Inside a spring balancer, two nested springs push up against this piece, and it pulls a rod. Datum: the top face of the plastic guide ring that lies between springs and piece.

- Springs: mean diameters 174 and 134 mm, 13 kN together, acting through the 12 mm thick ring.
- Rod: 50 mm across; its square end stands 4 mm above the datum and has an M24 thread, 45 deep.
- Barrel: 198.4 mm bore. The guide ring, 197.2 across, does the sliding; this piece must never touch the barrel.
- At the top of the stroke the barrel's end is 47 mm above the datum, and an M24 bolt head takes 15 of that.
- It is greased and closed in, and reached only with the barrel off.
- Yearly need: 200.

It is a round disc under a ring load, turned from S355 bar.

The outside is 194 mm. That leaves 2.2 mm to the barrel, while the guide ring's own play is 0.6 a side, so steel never rubs on steel. The thickness is 25 mm. Half the springs' force, 6.5 kN, bends the disc about its diameter on a lever of some 40 mm; over a section of 169 × 25 mm that is about 15 MPa on average. The peak is at the edge of the bolt's hole, where the disc is 21 mm thick: as a plate held at its middle it sees about 2.2 × 13,000 / 21² = 65 MPa there, and S355 bar this thick yields at about 285. With the bolt's head on top it needs 40 of the 47 mm.

A recess 50.2 across and 4 deep drops over the rod's end and centres the disc. The hole for the bolt is 25 mm, and 21 mm of steel are clamped between head and rod. The outer edges are chamfered. It stays bare, since it lives in grease.

The model, in build123d:

```python
"""Piston."""

import math
from build123d import *

POINT = 1 / math.tan(math.radians(59))  # slope of a drill's point
UP = (0, 0, 1)
ORIGIN = (0, 0, 0)
CUT = Mode.SUBTRACT


def aim(at, way, across=None):
    """A place whose z points that way."""
    return Plane(at, x_dir=across, z_dir=way).location


def chamfered(profile):
    """Corners (u, v) or (u, v, chamfer) as plain points."""
    points = []
    for before, corner, after in zip(profile[-1:] + profile[:-1], profile, profile[1:] + profile[:1]):
        if len(corner) == 2:
            points.append(corner)
            continue
        for other in (before, after):
            share = corner[2] / math.dist(corner[:2], other[:2])
            points.append((corner[0] + (other[0] - corner[0]) * share, corner[1] + (other[1] - corner[1]) * share))
    return points


def turn(profile, at=ORIGIN, way=UP, mode=Mode.ADD):
    """Revolves a half section of (radius, height) about the axis through at."""
    plane = Plane(at, z_dir=way)
    half = Face(Wire.make_polygon([plane.from_local_coords((r, 0, z)) for r, z in chamfered(profile)]))
    revolve(half, Axis(at, way), mode=mode)


def cut_holes(*tables):
    cutters = []
    for holes in tables:
        r, tip = holes.drill / 2, holes.drill / 2 * POINT
        wall = [(holes.size / 2, -1), (holes.size / 2, holes.reach)] + ([(r, holes.reach), (r, holes.depth)] if holes.kind != "drill" else [])
        half = Face(Wire.make_polygon([(u, 0, v) for u, v in [(0, -1), *wall, (0, holes.depth + tip)]]))
        cutters += [aim(spot, holes.way) * Solid.revolve(half, 360, Axis.Z) for spot in holes.spots]
    if cutters:
        add(cutters, mode=CUT)


def revolved(profile, *holes):
    """A round piece from its half section, with its holes."""
    with BuildPart() as piece:
        turn(profile)
        cut_holes(*holes)
    return piece.part


PISTON_T = 25
PISTON = [(25.1, 0, 1), (97, 0, 1), (97, PISTON_T, 2), (12.5, PISTON_T, 0.5), (12.5, 4), (25.1, 4)]

result = revolved(PISTON)
```
